A spray pipe hangs under the sheet hood of a robot's brush, and needs three small supports along its length.

- The pipe is 10 mm in diameter, its axis 7 mm below the sheet's inner face. It is threaded in lengthwise and must be free to turn until its nozzles are aimed.
- One M4 × 12 screw comes down through the 1.5 mm sheet, 11 mm to one side of the pipe's axis.
- The brush turns close by. Its tips sweep a 51 mm radius about an axis 66.9 mm below the sheet and 37.4 mm from the pipe, on the screw's side.
- The load is only the pipe with its water, under 0.2 kg.
- Always wet in use. Two hoods per robot: 1,200 a year.

With almost no load, the part only has to place a hole and a thread, so it is a 12 mm slice of 6061-T6 flat bar, drilled and tapped. Bar isn't stocked in 26 × 14 mm, so a 30 × 15 mm bar is milled to that size on one broad face and one edge before it is sliced. The other broad face stays as it comes, and seats on the sheet.

The pipe's hole is 10.2 mm, central in the 14 mm height. That puts its axis 7 mm below the sheet and lets the pipe slide and turn. About 2 mm of metal remains above and below it.

The M4 thread goes right through, 11 mm from the hole, with 3.9 mm of metal between them. The screw reaches 10.5 mm into it. The lower corner nearest the brush stays 5 mm off the bristles. The block is tumbled and stays bare, since 6061-T6 stands up to water.

The model, in build123d:

```python
"""Pipe hanger. The sheet's inner face is z = 7, and the pipe's axis runs along Y at x = 81, z = 0; the brush is on the side of smaller x."""

from math import radians, sin, tan
from build123d import *

X, Y, Z = Vector(1, 0, 0), Vector(0, 1, 0), Vector(0, 0, 1)
PITCH = {3: 0.5, 4: 0.7, 5: 0.8, 6: 1, 8: 1.25, 10: 1.5}  # ISO 261 coarse


def frame(at, z, x=None):
    """A place whose Z points along z."""
    z = Vector(z)
    return Location(Plane(Vector(at), x_dir=x or (X if abs(z.X) < 1e-6 else Y), z_dir=z))


def plain(at, along, d, depth, **more):
    return dict(at=tuple(Vector(at)), along=tuple(Vector(along)), d=d, depth=depth, **more)


def tapped(at, along, m, depth, blind=True, pitch=None):
    """A thread of that depth; a blind hole is drilled three pitches deeper."""
    lead = pitch or PITCH[m]
    return plain(at, along, round(m - lead + 0.01, 1), depth + 3 * lead * blind, tap=m, tap_depth=depth, pitch=lead, blind=blind)


HANGER_S = 70
HANGER_SPAN = (63, 89)
HANGER_W = 12
MANIFOLD_H = 14
PIPE_S = 81
PIPE_D = 10
HANGER_DRILLING = [plain((PIPE_S, HANGER_W / 2, 0), -Y, PIPE_D + 0.2, HANGER_W), tapped((HANGER_S, 0, MANIFOLD_H / 2), -Z, 4, MANIFOLD_H, False)]


def outline(points):
    """A face through corners (x, y), or (x, y, radius) where they are rounded."""
    corners, runs = [Vector(p[0], p[1]) for p in points], []
    for k, p in enumerate(points):
        at, radius = corners[k], p[2] if len(p) > 2 else 0
        back, on = (corners[k - 1] - at).normalized(), (corners[(k + 1) % len(points)] - at).normalized()
        half = radians(back.get_angle(on)) / 2
        reach = radius / tan(half)
        runs.append((at + back * reach, at + (back + on).normalized() * (radius / sin(half) - radius), at + on * reach) if radius else (at,))
    edges = []
    for run, following in zip(runs, runs[1:] + runs[:1]):
        if len(run) == 3:
            edges.append(Edge.make_three_point_arc(*run))
        if (run[-1] - following[0]).length > 1e-6:
            edges.append(Edge.make_line(run[-1], following[0]))
    face = Face(Wire(edges))
    return face if face.normal_at().Z > 0 else -face


def drill(holes):
    """Cuts holes with their threads, countersinks and drill points."""
    for hole in holes:
        r, depth = hole["d"] / 2, hole["depth"]
        wide, deep = hole.get("tap", hole.get("ream", hole["d"])) / 2, hole.get("tap_depth", hole.get("ream_depth", depth))
        mouth = hole.get("countersink", 2 * wide) / 2
        points = [(0, -0.5), (mouth, -0.5), *([(mouth, 0), (wide, mouth - wide)] if mouth > wide else []), (wide, deep)]
        points += [(r, deep), (r, depth)] if depth > deep else [(r, depth)] if r < wide and hole["blind"] else []
        points.append((0, depth + 0.6 * r * hole.get("blind", False)))
        place = frame(hole["at"], hole["along"]) if abs(hole["along"][1]) < 1e-6 or abs(hole["along"][0]) < 1e-6 else Location(Plane(hole["at"], z_dir=hole["along"]))
        add(Solid.revolve(Plane.XZ * outline(points), 360, Axis.Z).moved(place), mode=Mode.SUBTRACT)


def block(low, high, mode=Mode.ADD):
    add(Solid.make_box(*(Vector(high) - Vector(low)), Plane(low)), mode=mode)


with BuildPart() as piece:
    block((HANGER_SPAN[0], -HANGER_W / 2, -MANIFOLD_H / 2), (HANGER_SPAN[1], HANGER_W / 2, MANIFOLD_H / 2))
    drill(HANGER_DRILLING)

result = piece.part
```
